The operator's side of a coating machine is a removable panel with screen, start button and emergency stop. Datum: its outer face and top edge; y from the cabinet's middle, rear positive.

- End walls begin at y ±322; the cabinet is 285 high.
- M4 nuts behind it at y ±315, at 10.5, 142.5 and 274.5 below the top.
- On top, the fixed plates begin 12 mm inward and the stone chuck 12.5 mm inward. A soft tape seals a 1 mm gap round the stone.
- Air slots in the floor begin 17.5 mm inward and must stay open.
- Screen and start button sit in a steel tray, 290 x 130 inside and 30 deep, centred on y -80, 120 below the top.
- Emergency stop: 22 mm device with a locating nib, at y -272, 45 below the top; it may be struck hard.
- Ink may splash it.
- 60 a year.

The panel is one sheet of 1.5 mm DC01, laser cut, given two long bends and powder coated. It is 643 mm long, which leaves a seam of 0.5 mm at each end wall.

The flanges stiffen the long edges. The top one is 11.5 mm wide, so it ends 0.5 mm from the fixed plates and 1 mm from the stone, where the tape seals. The bottom one is 15 mm wide and stays 2.5 mm clear of the air slots.

A window of 290 x 130 mm matches the inside of the tray, which is welded behind it. Screen and start button thus lie back from the surface, where they aren't knocked by accident.

The emergency stop has a 22.5 mm hole with a notch, which keeps the button from turning. It sits 43 mm from a row of screws and 45 mm below a flange, so the sheet is well backed when the button is struck. Six 4.5 mm holes take the M4 screws.

CAD program (FreeCAD, mm):

```python
"""Left panel."""

import FreeCAD as App
import Part
from FreeCAD import Vector

RIGHT = Vector(1, 0, 0)
BACK = Vector(0, 1, 0)
SIDES = (-1, 1)
CLEARANCE = {2.5: 2.9, 3: 3.4, 4: 4.5, 5: 5.5, 6: 6.6, 8: 9}
SKIN, FLANGE = 1.5, 15
BOTTOM, TOP = 65, 350
SEAM_Y, SEAM_GAP, PANEL_SCREW_Y, PANEL_SCREW_PITCH = 322, 0.5, 315, 132
MID_Z = (BOTTOM + TOP) / 2
LEFT_RIM = 12
CONSOLE_Y = -80
CONSOLE_Z = 230
CONSOLE_L = 290
CONSOLE_H = 130
BUTTON_HOLE = 22.5
BUTTON_NOTCH = (3.2, 24.1)
SIDE_STOP = (-272, 305)


def row(middle, pitch, count):
    return [middle + pitch * (k - (count - 1) / 2) for k in range(count)]


def bore(y, z, diameter):
    """A cylinder along x, right through the skin."""
    return Part.makeCylinder(diameter / 2, 4 * SKIN, Vector(-2 * SKIN, y, z), RIGHT)


def button_hole(y, z):
    """A 22 hole with its notch."""
    notch = Part.makeBox(4 * SKIN, BUTTON_NOTCH[0], BUTTON_NOTCH[1] - BUTTON_HOLE / 2,
                         Vector(-2 * SKIN, y - BUTTON_NOTCH[0] / 2, z))
    return bore(y, z, BUTTON_HOLE).fuse(notch)


# Bent sheet: rim at the top, flange at the bottom
length = 2 * (SEAM_Y - SEAM_GAP)
rim, low = LEFT_RIM - SEAM_GAP, BOTTOM - TOP
section = [(rim, 0), (0, 0), (0, low), (FLANGE, low),
           (FLANGE, low + SKIN), (SKIN, low + SKIN), (SKIN, -SKIN), (rim, -SKIN), (rim, 0)]
profile = Part.makePolygon([Vector(x, -length / 2, z) for x, z in section])
panel = Part.Face(profile).extrude(BACK * length)

# Bends: inside radius of one thickness
for x, radius in ((0, 2 * SKIN), (SKIN, SKIN)):
    bends = [e for e in panel.Edges
             if abs(e.Length - length) < 0.01 and abs(e.CenterOfMass.x - x) < 0.01]
    panel = panel.makeFillet(radius, bends)

# Console window
window = Part.makeBox(4 * SKIN, CONSOLE_L, CONSOLE_H,
                      Vector(-2 * SKIN, CONSOLE_Y - CONSOLE_L / 2, CONSOLE_Z - TOP - CONSOLE_H / 2))
window = window.makeFillet(4, [e for e in window.Edges if abs(e.Length - 4 * SKIN) < 0.01])
panel = panel.cut(window)

# Stop button
panel = panel.cut(button_hole(SIDE_STOP[0], SIDE_STOP[1] - TOP))

# Panel screws
for side in SIDES:
    for z in row(MID_Z, PANEL_SCREW_PITCH, 3):
        panel = panel.cut(bore(side * PANEL_SCREW_Y, z - TOP, CLEARANCE[4]))

result = panel
Part.show(result)
```
